- Keeps a driven track wheel from sliding off its fixed stub axle, while the wheel turns at 30 rpm.
- Datum: the stub's end face, 25.2 mm across, with a central pilot hole for a 3.9 mm thread-forming screw.
- The wheel's hub, 37 mm across, and its acetal bush, bored about 25.5 mm, end 0.4 mm below that face.
- A wheel cover leaves 9 mm of height above the face.
- Thrust: up to 50 N outward, when the machine skids round on a dry deck.
- Under water, with sand and chlorine.
- Owners remove it with a screwdriver to change wearing parts.
- Yearly need: 60,000, two per machine.

This is a washer that must overlap a turning hub and still come off with one screw. A 37 mm disc covers the hub's full face. It seats on the stub, so tightening the screw cannot clamp the wheel, and the 0.4 mm gap remains.

Acetal slides wet on the hub without corroding, and the shape moulds in a simple two-part tool.

The disc is 2.5 mm thick. With 50 N acting about 12 mm outside the screw head's edge, plain strips would see roughly 25 MPa there, well under acetal's strength. A rim brings the edge to 4 mm and stiffens it where the hub pushes. The centre stays thin, which leaves 10.5 mm of a 13 mm screw in the stub. The hole is 4.4 mm.

The model, in build123d:

```python
"""Retainer. Holds a drive wheel on its stub."""

import math
from build123d import *

WALL = 2.5
CLEAR = 4.4
HUB_R = 19.0


def outline(corners, at=0.0, inset=0.0, plane=Plane.XY, flowing=False):
    """A sketch through corners (u, v) or (u, v, radius), at a height over the plane.
    inset moves all edges in, or each by its own amount; flowing blends the corners with parabolas, for sculpted lofts."""
    points = [Vector(c[0], c[1], at) for c in corners]
    ways = [(q - p).normalized() for p, q in zip(points, points[1:] + points[:1])]
    hand = math.copysign(1, sum(p.cross(q).Z for p, q in zip(points, points[1:] + points[:1])))
    insets = inset if isinstance(inset, list) else [inset] * len(points)
    bends = []
    for k, corner in enumerate(corners):
        before, after = ways[k - 1], ways[k]
        turn, half = before.cross(after).Z * hand, math.acos(max(-1, min(1, before.dot(after)))) / 2
        tip = points[k] + (after * insets[k - 1] - before * insets[k]) / turn
        if len(corner) > 2 and corner[2]:
            r = max(corner[2] - math.copysign(1, turn) * (insets[k - 1] + insets[k]) / 2, 0.3)
            middle = tip if flowing else tip + (after - before).normalized() * r * (1 / math.cos(half) - 1)
            bends.append([tip - before * r * math.tan(half), middle, tip + after * r * math.tan(half)])
        else:
            bends.append([tip])
    edges = []
    for bend, following in zip(bends, bends[1:] + bends[:1]):
        edges += [(Edge.make_bezier if flowing else Edge.make_three_point_arc)(*bend)] if len(bend) > 1 else []
        edges.append(Edge.make_line(bend[-1], following[0]))
    return plane * Face(Wire(edges))


def turned(corners, mode=Mode.ADD):
    """A section (radius, z), revolved about z."""
    return revolve(outline(corners, plane=Plane.XZ), Axis.Z, mode=mode)


with BuildPart() as retainer:
    turned([(CLEAR / 2, 0), (HUB_R - 0.5, 0), (HUB_R - 0.7, 4), (HUB_R - 2.5, 4), (HUB_R - 3, WALL), (CLEAR / 2, WALL)])

result = retainer.part
```
